This small gear sits on a stepping motor's shaft and drives three planets in a robot joint's reducer.
- Planets: 20 teeth, module 0.8, 20° pressure angle, profile shift +0.5, tip radius 9.1, steel. Their axes lie 13.5 mm from the shaft's.
- They roll in a fixed ring of 51 teeth, and the planet carrier must turn at 1/5.25 of the motor's speed.
- Along the axis: motor face z = −9, its pilot to −7; planets from −0.8; fixed ring's end 8.6.
- Shaft: Ø5, ends at z = 15; flat 2 mm from the centre, from z = 0 on.
- The gear goes in through a Ø15.4 hole.
- Motor torque up to 0.55 N m, in both directions.
- Thirty a year.

The ratio fixes the teeth: 1 + 51/12 = 5.25, so twelve. At 13.5 mm the centres are wider than the standard 12.8, and a profile shift of about +0.53, with the planets' +0.5, fills the difference.

At full motor torque each planet takes 0.55 / (3 × 0.00506) = 36 N on 9.4 mm of tooth. That is roughly 12 MPa, which PA12 bears. Sintering with the axis upright forms the teeth within the layers, so there is no cutting. They are drawn 0.2 mm thin, because sintered teeth come out thicker.

The gear runs from z = −5 to 8.6. Its first 5 mm sit on the round shaft and the rest on the flat. The flat can't drive alone: half of its 3 mm width, 8.6 mm long, would press at least 550 / (8.6 × 1.5² / 2) = 57 MPa into the gear, and sintered PA12 stands about 48. The bore is Ø5.3: sintering takes up to 0.2 mm of that gap, and epoxy in what remains carries the torque and holds the gear along the shaft. On the shaft's 186 mm² of round surface that is 550 / (186 × 2.5) = 1.2 MPa, which epoxy bears if shaft and bore are roughened and degreased and it fills the bore's whole length. Between bore and tooth root 1.55 mm is left.

The part in OpenSCAD (millimetres):

```openscad
// Slow sun.

$fn = 96;

GLUE_GAP = 0.3;  // sintering takes up to 0.2 of it
SHAFT = 5;
SHAFT_FLAT = 2;
SHAFT_LENGTH = 24;
FLAT_LENGTH = 15;
FLAT_START = SHAFT_LENGTH - FLAT_LENGTH;
PRESSURE_ANGLE = 20;
SUN_TEETH = 12;
ORBIT = 13.5;
SINTERED_THIN = 0.2;  // off each tooth, for backlash; a sintered one comes out 0.1 to 0.2 thicker than drawn
GEAR_MODULE = 0.8;
PLANET_TEETH = 20;
PLANET_SHIFT = 0.5;
SUN_TIP = 5.8;
PLANET_TIP = 9.1;
MOTOR_FACE = -9;
PLATE_FRONT = -5;
RING_FRONT = 8.6;
FLANK_STEPS = 12;
eps = 0.01;

// A circle with one flat, which clocks two pieces and helps to carry their torque.
module keyed(d, flat, toward = 180) {
    difference() {
        circle(d = d);
        rotate(toward) translate([flat, -d / 2]) square(d);
    }
}

function involute(angle) = tan(angle) - angle * PI / 180;

function at(r, a) = r * [cos(a), sin(a)];

// The centre of the circle through three points.
function arc_centre(a, b, c) =
    let (u = b - a, v = c - a, uu = u * u, vv = v * v)
    a + [v.y * uu - u.y * vv, u.x * vv - v.x * uu] / (2 * cross(u, v));

// Points on the shallow arc from a through b to c.
function arc(a, b, c) =
    let (o = arc_centre(a, b, c), p = a - o, q = c - o, sweep = atan2(cross(p, q), p * q))
    [for (i = [0 : FLANK_STEPS])
        let (t = sweep * i / FLANK_STEPS)
        o + [p.x * cos(t) - p.y * sin(t), p.x * sin(t) + p.y * cos(t)]];

// Half of a tooth's angle at radius r.
function half_tooth(r, pitch, base, thickness, angle) =
    (thickness / 2 / pitch + involute(angle) - involute(acos(min(base / r, 1)))) * 180 / PI;

// Involute teeth between two radii, one of them on +x.
module gear_outline(size, teeth, shift, thin, inner, outer, angle = PRESSURE_ANGLE) {
    pitch = size * teeth / 2;
    base = pitch * cos(angle);
    thickness = size * (PI / 2 + 2 * shift * tan(angle)) - thin;
    foot = max(inner, base);
    middle = (foot + outer) / 2;
    foot_half = half_tooth(foot, pitch, base, thickness, angle);
    middle_half = half_tooth(middle, pitch, base, thickness, angle);
    outer_half = half_tooth(outer, pitch, base, thickness, angle);

    polygon([for (k = [0 : teeth - 1])
        let (a = k * 360 / teeth)
        each concat(
            [at(inner, a - foot_half)],
            arc(at(foot, a - foot_half), at(middle, a - middle_half), at(outer, a - outer_half)),
            arc(at(outer, a + outer_half), at(middle, a + middle_half), at(foot, a + foot_half)),
            [at(inner, a + foot_half)]
        )]);
}

// The profile shift that a mesh needs at the planets' orbit; teeth: the two wheels' sum, or with a ring their difference.
function mesh_shift(teeth) =
    let (working = acos(GEAR_MODULE * teeth / 2 * cos(PRESSURE_ANGLE) / ORBIT))
    (involute(working) - involute(PRESSURE_ANGLE)) * teeth / 2 / tan(PRESSURE_ANGLE);

module sun_outline() {
    shift = mesh_shift(SUN_TEETH + PLANET_TEETH) - PLANET_SHIFT;
    root = ORBIT - PLANET_TIP - GEAR_MODULE / 4;
    rotate(180 / SUN_TEETH)
        gear_outline(GEAR_MODULE, SUN_TEETH, shift, SINTERED_THIN, root, SUN_TIP);
}

// For the 5 mm D shaft: epoxy carries the torque and holds the wheel along it, and the flat backs the epoxy up.
module shaft_bore(start, flat, end) {
    r = (SHAFT + GLUE_GAP) / 2;
    translate([0, 0, start - eps])
        cylinder(r = r, h = flat - start + eps);
    translate([0, 0, flat - eps])
        linear_extrude(end - flat + 2 * eps)
            keyed(2 * r, SHAFT_FLAT + GLUE_GAP / 2, 0);
    translate([0, 0, start - eps])
        cylinder(r1 = r + 0.3 + eps, r2 = r - 0.2, h = 0.5 + eps);
}

difference() {
    translate([0, 0, PLATE_FRONT])
        linear_extrude(RING_FRONT - PLATE_FRONT)
            sun_outline();
    shaft_bore(PLATE_FRONT, MOTOR_FACE + FLAT_START, RING_FRONT);
}
```
